A robot mop can tip back when its tank is full or the dock's contacts push its nose up. A small roller under the tail should catch it, but must not touch the floor in normal running, or it would take load off the mop.

Its axis is 7 mm above the floor, and I want 1 mm of air below the roller. It sits between two cheeks 12.6 mm apart. The axle is a bought 2 mm steel pin, 18 mm long, with three ridges that stand out to 2.15 mm over its middle 6 mm. The pin turns in the cheeks, and the roller must turn with it.

On a door strip the roller carries 5 N at up to 0.29 m/s, on wet floors with some grit. It must not mark them. One per robot, 100,000 robots a year.

Axis height less the gap gives a 6 mm radius. The width is 12 mm, with 0.3 mm free at each cheek.

The rim falls from 6 mm in the middle to 5.7 at the edges. That crown keeps the edges from scraping when the robot leans, and gives the mould its parting line and draft.

Acetal takes up little water, so the 2 mm bore keeps its grip on the pin's ridges. It is also smooth enough not to mark a floor.

A solid roller would sink as it cools. Both ends are therefore hollowed, which leaves a rim of 1.4 to 1.8 mm, a hub of 1.5 mm round the pin and a 1.6 mm web between them. The hub keeps its full 12 mm length, so all of the ridged part is held.

CAD program (FreeCAD, mm):

```python
"""Rear roller. Runs just clear of the floor, and catches the robot when the dock's contacts or a full tank tip it back.
Drawn on end: its axis, level in the robot, is z here, and the origin is at its middle, 7 mm above the floor in the robot."""

import FreeCAD as App
import Part
from FreeCAD import Vector

ROLLER_W = 12
TAIL_R = 6


def revolved(corners):
    """A profile of (radius, z) about an upright axis."""
    points = [Vector(r, 0, z) for r, z in corners]
    face = Part.Face(Part.makePolygon(points + points[:1]))
    return face.revolve(Vector(0, 0, 0), Vector(0, 0, 1), 360)


w = ROLLER_W / 2
half = [(TAIL_R - 0.3, w), (4.3, w), (4.2, 0.8), (2.6, 0.8), (2.5, w), (1, w)]
roller = revolved([(TAIL_R, 0), *half, *((r, -z) for r, z in half[::-1])])

result = roller
Part.show(result)
```
